- Closes a service opening in a robot's iron pedestal and carries the encoders' backup battery on its inner side, so that both come out together.
- Datum: the centre of the opening, x across, y up.
- Pedestal: window of 56 × 84 mm in a flat seat of 84 × 114 mm; M4 threads at (±33, ±48). A soft gasket lies between.
- Battery: 46 × 56 × 17 mm, 75 g, with a 3 mm thick lug at each end; M3 × 6 screws at (0, ±34), put in from the battery's side.
- Oily, dusty workshop; opened with a hex key.
- 200 a year.

This is a flat lid, so I cut it by laser from S235 sheet and paint it. The thickness comes from the battery: its M3 × 6 screws pass through a 3 mm lug, and 3 mm of steel gives them six full turns of thread and ends them flush with the outside. No nuts or welded studs are needed.

The plate is 80 × 110 mm with 8 mm corners, which leaves 2 mm all round in the seat. It overlaps the window by 12 mm at the sides and 13 at top and bottom, enough land for the gasket and for the four 4.5 mm screw holes, whose centres stand 7 mm from the edges.

The battery hangs inside the window with 5 mm free at each side, so a fitter draws the hatch straight out with the battery on it.

The part in CadQuery (millimetres):

```python
"""Battery hatch."""

import cadquery as cq


def grid(xs, ys):
    return [(x, y) for x in xs for y in ys]


CLEARANCE = {2.5: 2.9, 3: 3.4, 4: 4.5, 5: 5.5, 6: 6.6, 8: 9}
SHEET = 3
HATCH = (80, 110)
HATCH_SCREWS = grid((-33, 33), (-48, 48))
BATTERY_SCREWS = grid((0,), (-34, 34))


hatch = (
    cq.Workplane("XY")
    .rect(*HATCH)
    .extrude(SHEET)
    .edges("|Z")
    .fillet(8)
)
hatch = (
    hatch.cut(
        cq.Workplane("XY")
        .pushPoints(HATCH_SCREWS)
        .circle(CLEARANCE[4] / 2)
        .extrude(SHEET)
    )
    .cut(
        cq.Workplane("XY")
        .pushPoints(BATTERY_SCREWS)
        .circle(3 / 2)
        .extrude(SHEET)
    )
)

result = hatch
```
